This is the right-hand frame wall of a floor-standing laboratory cabinet, 400 a year, exposed to solvent splashes. From the floor under the middle of the front (x right, y back, z up, mm), its inner face is at x 257; it joins a base at z 73, decks with undersides at z 783 and 1,028 and a bulkhead at y 445, inside a side panel at x 289 and behind a cover sloping from y 38, z 850 to y 125, z 1,010. M4 screws enter from inside at y 110 and 410, z 354 (shelf, 145 N); y 90 and 320, z 644 (oven, slid in from the front); y 130 and 400, z 623 (guard); outside, a cover hangs on an M4 stud at y 138, z 945 and is screwed at x 268, z 804 to a rib behind y 52, a cheek screw passes y 80, z 610, and panel screws enter from behind y 641 at x 274, z 130, 410, 690 and 970.

The oven slides along the inner face, so that face stays flat. Both flanges turn outward into the 30 mm beside the side panel: 24.5 mm at the front, 26 mm at the rear. They stiffen the long edges and give the cover and panel screws something to hold.

I take 1.9 mm DC01 steel, laser-cut, bent and powder-coated after welding. The sheet is too thin for a useful M4 thread, so 5.4 mm holes take pressed-in nuts, whose bodies sit on the far side from the screw heads. The shelf's 145 N puts about 73 N on each of its two screws.

The upper front corner is cut back behind the sloping cover. The front flange stops at z 812, just above the rib screw. The stud has a 4 mm hole and the cheek screw a 5 mm one. Two 7 mm holes lie near the front edge at z 312 and 572.

CAD program (FreeCAD, mm):

```python
"""Right wall."""

import math

import FreeCAD as App
import Part
from FreeCAD import Vector

PANEL_T = 1.21
FRAME_T = 1.9
HEAVY_T = 3.04
PLATE_T = 9.53
CLINCH4 = 5.4
STUD_HOLE = 4
INNER = 257
FRONT, REAR, HEM = 50, 643, 65
BACK = REAR - PANEL_T  # outer face of the side panel's rear flange, which lies against this wall's
BASE_Z = 70
RIM_Z = 1040
RUBBER_GAP = 0.8
BASE_TOP = BASE_Z + HEAVY_T
DECK_Z = RIM_Z - PLATE_T - RUBBER_GAP
DECK_UNDER = DECK_Z - FRAME_T
CHEEK_BOSS = (80, 610)  # y and z of the cheek screw
RIB_X, RIB_STUD, RIB_SCREW_Z = 268, (138, 945), 804  # the sloping cover's rib hangs on this wall's stud and is screwed to the front flange
PANEL_SCREWS = [(274, z) for z in (130, 410, 690, 970)]
SHELVES = (366, 106)
SHELF_SCREWS = [(y, SHELVES[0] - 12) for y in (110, 410)]
OVEN_Z = 657
OVEN_SCREWS = [(y, OVEN_Z - 13) for y in (90, 320)]
GUARD_Z = OVEN_Z - 23
GUARD_SCREWS = [(y, GUARD_Z - 11) for y in (130, 400)]
X = Vector(1, 0, 0)
Y = Vector(0, 1, 0)


def on_x(x, points):
    return [Vector(x, y, z) for y, z in points]


def on_y(y, points):
    return [Vector(x, y, z) for x, z in points]


def holes(points, way, d, depth):
    return [Part.makeCylinder(d / 2, depth, p, way) for p in points]


def flange(start, end, inward, up, height, t):
    """A square bend of inside radius t on the outer corner line start-end, and its leg. The sheet ends 2 t inward of that line."""
    def at(u, v):
        return start + inward * u + up * v

    def bend(r):
        m = 2 * t - r * math.sqrt(0.5)
        return Part.Arc(at(2 * t, 2 * t - r), at(m, m), at(2 * t - r, 2 * t)).toShape()

    leg = Part.makePolygon([at(0, 2 * t), at(0, height), at(t, height), at(t, 2 * t)])
    edge = Part.makeLine(at(2 * t, t), at(2 * t, 0))
    section = Part.Wire([bend(2 * t)] + leg.Edges + [bend(t), edge])
    return Part.Face(section).extrude(end - start)


front, rear = FRONT + 2 * FRAME_T, BACK - PANEL_T
back = rear - 2 * FRAME_T

outline = on_x(INNER, [(front, HEM), (59, HEM), (59, BASE_TOP), (back, BASE_TOP), (back, 1000), (633, 1000), (633, DECK_UNDER),
                       (160, DECK_UNDER), (160, 1010), (57, 850), (57, 812), (front, 812)])
wall = Part.Face(Part.makePolygon(outline + outline[:1])).extrude(X * FRAME_T)
wall = wall.multiFuse([
    flange(Vector(INNER, FRONT, HEM), Vector(INNER, FRONT, 812), Y, X, 24.5, FRAME_T),
    flange(Vector(INNER, rear, BASE_TOP), Vector(INNER, rear, 1000), -Y, X, 26, FRAME_T),
]).removeSplitter()

cutters = holes(on_x(INNER, SHELF_SCREWS + OVEN_SCREWS + GUARD_SCREWS), X, CLINCH4, FRAME_T)
cutters += holes(on_x(INNER, [RIB_STUD]), X, STUD_HOLE, FRAME_T)
cutters += holes([Vector(RIB_X, FRONT, RIB_SCREW_Z)], Y, 4, FRAME_T)
cutters += holes(on_x(INNER, [CHEEK_BOSS]), X, 5, FRAME_T)
cutters += holes(on_x(INNER, [(63, z + 206) for z in SHELVES]), X, 7, FRAME_T)
cutters += holes(on_y(rear, PANEL_SCREWS), -Y, CLINCH4, FRAME_T)

result = wall.cut(cutters)
Part.show(result)
```
